A toy robot's leg hangs from a hollow hip block made of two shells, and this is the outer shell; 200,000 are needed a year, and one piece must serve both legs by half a turn about the vertical. Measured from the hip axis and the parting plane, the inner shell offers two sockets, 4.2 mm wide and 0.8 mm deep with 2.3 mm through holes, 12 mm fore and aft and 2 mm up, while the thigh shell below has an opening 9.65 mm deep from the parting and 21.3 mm long, two 3.46 mm pegs 6.4 mm fore and aft and 20.5 mm down, which reach in to 4.4 mm from the parting, and a 4.6 mm boss across the parting 27.2 mm down. The inner shell sits on two like pegs of the thigh's other half. A child may put 1 N m on the leg about the hip axis, and two 0.9 mm leads must pass from block to thigh with slack.

The shell must carry 1 N m into the thigh without play and leave room for the leads. I mould it in ABS with 1.8 mm walls, 1.4 mm in the round recess of the outer face, symmetrical fore and aft, so that half a turn makes it fit the other leg.

The raised trim on the front and rear faces would miss that wall if it were solid. It would be 3.2 mm thick through the pad and 4.7 mm through the round boss, so it would sink and hold up each shot. I hollow its plate, pad and boss from inside, open to the parting so that the core draws straight out, which leaves 1.8 mm behind each face. The ring round the recess would be too thick as well, 2.5 to 2.8 mm, so a groove behind it, cut from inside, leaves 1.8 mm under its face.

A hollow neck reaches down into the thigh and is open at its end for the leads. Two posts in it have 3.4 mm sockets, 0.06 mm tight on the thigh's pegs. The pegs stand 12.8 mm apart, so 1 N m makes a couple of 78 N. The inner shell takes half, which leaves 39 N on each peg here. Over 3.4 × 3.1 mm that is 3.7 MPa.

The neck ends in a fork, 5 mm wide, over the thigh's boss. Two 4 mm bosses stand 0.8 mm past the parting into the inner shell's sockets. They locate the halves and take 2 mm tapping screws in 1.6 mm pilots, so the outer face shows no screw.

The model, in FreeCAD:

```python
"""Hip outer."""

import math
import FreeCAD as App
import Part
from FreeCAD import Vector

WALL, DRAFT = 1.8, 0.7
SLOPE, STEEP = math.tan(math.radians(DRAFT)), math.tan(math.radians(1.1))  # long bosses take more draft
BIG_BOSS = 4.6
SMALL_PILOT, SMALL_BOSS = 1.6, 4
SOCKET = 0.8  # how far a boss enters its mate
X, Y, Z = Vector(1, 0, 0), Vector(0, 1, 0), Vector(0, 0, 1)


def spot(axis, place, w):
    """The point (u, v) of the plane across an axis, at w along it."""
    u, v = place[0], place[1]
    if axis == X:
        return Vector(w, u, v)
    if axis == Y:
        return Vector(u, w, v)
    return Vector(u, v, w)


def outline(axis, points, w, grow=0):
    """A closed wire through corners (u, v) or (u, v, radius), moved outward by grow."""
    corners = [Vector(p[0], p[1], 0) for p in points]
    way = math.copysign(1, sum(a.cross(b).z for a, b in zip(corners, corners[1:] + corners[:1])))
    turns = []
    for k, (p, corner) in enumerate(zip(points, corners)):
        come = (corner - corners[k - 1]).normalize()
        go = (corners[(k + 1) % len(points)] - corner).normalize()
        corner = corner + (come + go).cross(Z) * (way * grow / (1 + come.dot(go)))
        if len(p) > 2:
            radius = max(p[2] + grow * math.copysign(1, way * come.cross(go).z), 0.1)
            half = math.acos(come.dot(go)) / 2
            reach = radius * math.tan(half)
            middle = corner + (go - come).normalize() * (radius / math.cos(half) - radius)
            turns.append((corner - come * reach, middle, corner + go * reach))
        else:
            turns.append((corner,))
    edges = []
    for turn, following in zip(turns, turns[1:] + turns[:1]):
        if len(turn) == 3:
            edges.append(Part.Arc(*(spot(axis, p, w) for p in turn)).toShape())
        if (following[0] - turn[-1]).Length > 1e-4:
            edges.append(Part.LineSegment(spot(axis, turn[-1], w), spot(axis, following[0], w)).toShape())
    return Part.Wire(edges)


def oblong(u0, u1, v0, v1):
    return [(u0, v0), (u1, v0), (u1, v1), (u0, v1)]


def symmetric(points):
    """An outline from its half at u > 0."""
    return points + [(-p[0], *p[1:]) for p in reversed(points) if p[0]]


def prism(axis, points, tip, root, grow=0, slope=SLOPE):
    """An outline at tip, which widens by its draft toward root."""
    return Part.makeLoft([outline(axis, points, tip, grow), outline(axis, points, root, grow + slope * abs(root - tip))], True, True)


def lathe(axis, place, profile):
    """A revolved feature from (radius, w) corners; the first and the last are joined to the axis."""
    out = App.Rotation(axis, 37).multVec(Y if axis == X else X)
    corners = [(0, profile[0][1]), *profile, (0, profile[-1][1])]
    points = [spot(axis, place, w) + out * r for r, w in corners]
    return Part.Face(Part.makePolygon(points + points[:1])).revolve(spot(axis, place, 0), axis, 360)


def pin(axis, place, d, tip, root, slope=SLOPE):
    """A round post or hole, d across at its tip, with draft toward its root."""
    return lathe(axis, place, [(d / 2, tip), (d / 2 + slope * abs(root - tip), root)])


def bore(axis, place, d, mouth, end):
    """A blind hole, d across at its mouth, with a lead-in."""
    way = math.copysign(1, end - mouth)
    return lathe(axis, place, [(d / 2 + 0.35, mouth - 0.1 * way), (d / 2, mouth + 0.25 * way), (d / 2 - 0.75 * SLOPE * abs(end - mouth), end)])


def slab(axis, z0, z1, past=0):
    """All on one side of the parting between two heights, with draft."""
    return prism(axis, oblong(-80, 80, z0, z1), -past, 50, slope=-SLOPE)


def rooted(features, axis, core):
    """Bosses and ribs, cut off in the middle of the wall on which they stand."""
    outside = prism(axis, oblong(-90, 90, -120, 120), 0, 60, slope=0).cut(core)
    return [solid for feature in features for solid in feature.cut(outside).Solids]


HIP_ROWS = [(-12, -15.5, 15.5, 4.5, 1.5, 1.5, 1.5, 1.5, 2), (-9, -17.5, 17.5, 9, 2, 2, 2, 2, 2), (-4, -18.5, 18.5, 11.6, 2, 2, 2, 2, 2), (2, -18.5, 18.5, 12, 2, 2, 2, 2, 2),
            (8, -18, 18, 11.8, 2, 2, 2, 2, 2), (11.5, -16, 16, 11, 2, 2, 2, 2, 2), (13.5, -13, 13, 9, 2, 2, 2, 2, 2)]


def facets(u0, u1, height, across0, up0, across1, up1, blend, lean=2 * SLOPE):
    """Control points of half a section with two chamfers, blended at the corners."""
    lean0, lean1 = lean * (height - up0), lean * (height - up1)
    corners = [Vector(u, v, 0) for u, v in ((u0, 0), (u0 + lean0, height - up0), (u0 + across0, height), (u1 - across1, height), (u1 - lean1, height - up1), (u1, 0))]
    points = [corners[0]]
    for a, b in zip(corners, corners[1:]):
        share = blend / math.hypot((b - a).Length, 3 * blend)
        points += [a + (b - a) * share, b - (b - a) * share, b]
    return [(p.x, p.y) for p in points]


def even(rows, step=2.5):
    """Rows at even steps, on curves that pass through the given ones and never overshoot them."""
    gaps = [math.hypot(b[0] - a[0], max(abs(v - u) for u, v in zip(a[1:4], b[1:4]))) for a, b in zip(rows, rows[1:])]
    rates = [[(v - u) / h for u, v in zip(a, b)] for a, b, h in zip(rows, rows[1:], gaps)]
    slopes = [rates[0], *([2 * p * q / (p + q) if p * q > 0 else 0 for p, q in zip(a, b)] for a, b in zip(rates, rates[1:])), rates[-1]]
    out, count = [], min(max(round(sum(gaps) / step), 14), 36)
    for i in range(count):
        s, k = i * sum(gaps) / (count - 1), 0
        while k < len(gaps) - 1 and s > gaps[k]:
            s, k = s - gaps[k], k + 1
        t, h = s / gaps[k], gaps[k]
        out.append([(1 + 2 * t) * (1 - t) ** 2 * a + t * (1 - t) ** 2 * h * p + t * t * (3 - 2 * t) * b + t * t * (t - 1) * h * q
                    for a, b, p, q in zip(rows[k], rows[k + 1], slopes[k], slopes[k + 1])])
    return out


def inset(net, depth, pull):
    """A net of control points, moved inward along its normals. Its edges stay in the parting, and its end rows stay level."""
    moved = []
    for i, row in enumerate(net):
        below, above, line = net[max(i - 1, 0)], net[min(i + 1, len(net) - 1)], []
        for j, p in enumerate(row):
            along = row[j + 1] - row[j - 1] if 0 < j < len(row) - 1 else pull * (1 if j == 0 else -1)
            normal = along.cross(above[j] - below[j]).normalize()
            if normal.dot(p - (row[0] + row[-1]) * 0.5) < 0:
                normal = normal * -1
            if j in (0, len(row) - 1):
                normal = (normal - pull * normal.dot(pull)).normalize()
            line.append(p - normal * depth)
        level = sum(p.z for p in line) / len(line)
        moved.append([Vector(p.x, p.y, level) for p in line] if i in (0, len(net) - 1) else line)
    return moved


def curve(points):
    inner = len(points) - 3
    spline = Part.BSplineCurve()
    spline.buildFromPolesMultsKnots(points, [4] + [1] * (inner - 1) + [4], [k / inner for k in range(inner + 1)], False, 3)
    return spline.toShape()


def half_form(rows, section, pull, depth=0):
    """A smooth half body on the side of pull (along x or y), depth under the skin. It reaches past the parting, to be trimmed there."""
    across, past = Vector(abs(pull.y), abs(pull.x), 0), 1 + 0.3 * depth
    net = [[across * u + pull * w + Z * row[0] for u, w in section(*row[1:])] for row in even(rows)]
    net = [[row[0] - pull * past, *row, row[-1] - pull * past] for row in (inset(net, depth, pull) if depth else net)]
    wires = [Part.Wire([curve(row), Part.LineSegment(row[-1], row[0]).toShape()]) for row in net]
    return Part.makeLoft(wires, True, False, False, 8)


def limb(rows, section, axis, z0, z1, depth=0):
    """A half shell's outside, or the room in it, between two heights."""
    return half_form(rows, section, axis, depth).common(slab(axis, z0, z1, past=3 * bool(depth)))


THIGH_SCREW = (0, -27.2)
HIP_NECK = [(0, -10.5), (9.5, -10.3, 7), (9.5, 10.3, 7), (0, 10.5)]
NECK_PEGS, NECK_END = [(-6.4, -20.5), (6.4, -20.5)], THIGH_SCREW[1]  # the hip block's neck ends in a fork on the screw's bosses
NECK_PEG = 3.4
NECK_SOCKET, NECK_GRIP = 4.4, 7.5  # a socket is straight between these distances from the neck's seam
HIP_ENDS, HIP_BARREL = (-11.5, 13), [(12.4, 0), (12.2, 12.2), (11.4, 13)]
HIP_PLATE = symmetric([(0, 9.9), (9.6, 9.7, 2), (9.6, -9.6, 9), (0, -9.7)])
HIP_PAD = symmetric([(0, 7.7), (6.4, 7.5, 1.5), (6.4, -6.4, 6), (0, -6.5)])
HIP_SCREWS = [(-12, 2), (12, 2)]


def hip_form(depth=0):
    neck = prism(Z, symmetric(HIP_NECK) if depth else HIP_NECK, NECK_END - 2, -7, -depth, 0)
    past = 3 * bool(depth)
    barrel = lathe(X, (0, 0), [(r - depth, x - depth * 1.4 if x else -past) for r, x in HIP_BARREL])
    body = limb(HIP_ROWS, facets, X, HIP_ENDS[0] + depth, HIP_ENDS[1] - depth, depth)
    return body.fuse([barrel, neck.common(slab(X, NECK_END - depth, 0, past))]).removeSplitter()


part = hip_form()
hollows = []  # behind the raised trim, to leave no more than the wall
for way in (1, -1):
    plate = prism(Y, HIP_PLATE, way * 19.2, way * 15.5, -0.2, 0.15).common(prism(X, oblong(-18.8, 18.8, -20, 20), 0, 20, slope=-SLOPE))
    pad = prism(Y, HIP_PAD, way * 20.3, way * 16.8, -0.2, 0.15).common(prism(X, oblong(-19.9, 19.9, -20, 20), 0, 20, slope=-SLOPE))
    boss = lathe(Y, (0, 0.5), [(3.8, way * 18), (3.7, way * 20.8), (3.2, way * 21.2), (0.5, way * 21.4)]).common(slab(X, -20, 20))
    part = part.fuse([plate, pad, boss]).removeSplitter()
    # Open to the parting, with draft along the pull
    for step, face in ((HIP_PLATE, 18.8), (HIP_PAD, 19.9)):
        within = prism(X, oblong(WALL - face, face - WALL, -20, 20), -1, 20, slope=-SLOPE)
        hollows.append(prism(Y, step, way * (face - 1.4), way * 15, -WALL, 0.15).common(within))
    hollows.append(lathe(Y, (0, 0.5), [(2.1, way * 16), (1.9, way * 19), (1.4, way * 19.5), (0.5, way * 19.6)]))
part = part.cut(lathe(X, (0, 0), [(7.7, 11.9), (8.8, 13.1)]))
hollows.append(lathe(X, (0, 0), [(10.32, 9.5), (10.3, 11.2), (9.5, 11.2), (8.8, 10.4)]))  # a groove behind the ring round the recess
part = part.cut(hip_form(WALL))
part = part.cut(hollows)

inside = [pin(X, place, SMALL_BOSS, -SOCKET, 20) for place in HIP_SCREWS]
inside += [pin(X, place, NECK_PEG + 2.6, NECK_SOCKET, 12) for place in NECK_PEGS]
part = part.fuse(rooted(inside, X, hip_form(WALL / 2))).removeSplitter()

part = part.cut([bore(X, place, SMALL_PILOT, -SOCKET, 9.5) for place in HIP_SCREWS])
socket = [(NECK_PEG / 2, NECK_SOCKET), (NECK_PEG / 2, NECK_GRIP), (NECK_PEG / 2 + STEEP * (11 - NECK_GRIP), 11)]
part = part.cut([lathe(X, place, socket) for place in NECK_PEGS])
part = part.cut(pin(X, THIGH_SCREW, BIG_BOSS + 0.4, 3, 11))

result = part.removeSplitter()
Part.show(result)
```
